A sheet-metal hood on a robot's turntable ends 1.25 mm short of the upright cheek on either side, and each end needs a seal against grinding dust, 600 a year. The hood is 1.5 mm thick and lies on the turntable's top, z = 0, from x = −48 to 60, with a hump whose inside spans x = −24 to 40 and rises to z = 13.5. The left cheek has a motor window behind the hump, from x = −23.5 to 39.5 and up to z = 14.4; nothing moves at this joint. The motor passes through the window and under the hump with its top at z = 11.4, and can be slid 2.5 mm up or down to fit and tension its belt.

The seal is cut by laser from 2 mm foam and stuck to the cheek. The hood's end squeezes it to 1.25 mm, so the hood needs no exact length.

It follows the hood's section as one band, with no joints at the corners. Its inner edge matches the hood's underside, so it lies flat on the turntable and clears the motor in its middle position by 2.1 mm. Slid up by its full 2.5 mm, the motor would run 0.4 mm into the seal and the hood, so it must be slid up by no more than 2 mm when the belt is fitted.

The band is 4 mm wide, not just the sheet's 1.5 mm, and all the extra width lies outside. Over the hump it runs from z = 13.5 to 17.5. The window ends at 14.4 mm, so about 3 mm of foam still has metal to stick to; a band as narrow as the sheet would have only 0.6 mm. The same shape, glued by its other face, serves the other cheek.

CAD program (FreeCAD, mm):

```python
"""Hood seal."""

import math
import FreeCAD as App
import Part
from FreeCAD import Vector

WALL = 4
FOAM = 2
SHEET = 1.5
HOOD_HIGH = 15
HOOD_HUMP = (-24, 40)
HOOD_ENDS = (-48, 60)
HOOD_BEND = 2


def legs(outline):
    """For each corner: its point, radius, the ways to both neighbours, and half the angle between them."""
    for before, (u, v, r), after in zip(outline[-1:] + outline[:-1], outline, outline[1:] + outline[:1]):
        point = Vector(u, v, 0)
        back = (Vector(before[0], before[1], 0) - point).normalize()
        on = (Vector(after[0], after[1], 0) - point).normalize()
        yield point, r, back, on, back.getAngle(on) / 2


def arcs(outline):
    """Start, middle and end of each corner's fillet."""
    return [(p + back * (r / math.tan(half)), p + (back + on).normalize() * (r / math.sin(half) - r), p + on * (r / math.tan(half))) for p, r, back, on, half in legs(outline)]


def sketch(outline):
    fillets = arcs(outline)
    edges = []
    for (start, middle, end), following in zip(fillets, fillets[1:] + fillets[:1]):
        if (end - start).Length > 1e-6:
            edges.append(Part.Arc(start, middle, end).toShape())
        if (following[0] - end).Length > 1e-6:
            edges.append(Part.LineSegment(end, following[0]).toShape())
    return Part.Face(Part.Wire(edges))


def flat_plate(outline, thick):
    """A laser-cut plate."""
    return sketch(outline).extrude(Vector(0, 0, thick))


def hood_section(thick):
    (left, right), (first, last), outer, under = HOOD_HUMP, HOOD_ENDS, HOOD_BEND + SHEET, HOOD_HIGH - SHEET
    inside = [(first, 0, 0), (left, 0, outer), (left, under, HOOD_BEND), (right, under, HOOD_BEND), (right, 0, outer), (last, 0, 0)]
    return inside + [(last, thick, 0), (right + thick, thick, HOOD_BEND), (right + thick, under + thick, HOOD_BEND + thick), (left - thick, under + thick, HOOD_BEND + thick), (left - thick, thick, HOOD_BEND), (first, thick, 0)]


def make_hood_seal():
    """Stuck on each cheek, where the hood's end meets it. Drawn lying flat: y is the height above the turntable, and z the foam's thickness."""
    return flat_plate(hood_section(WALL), FOAM)


result = make_hood_seal()
Part.show(result)
```
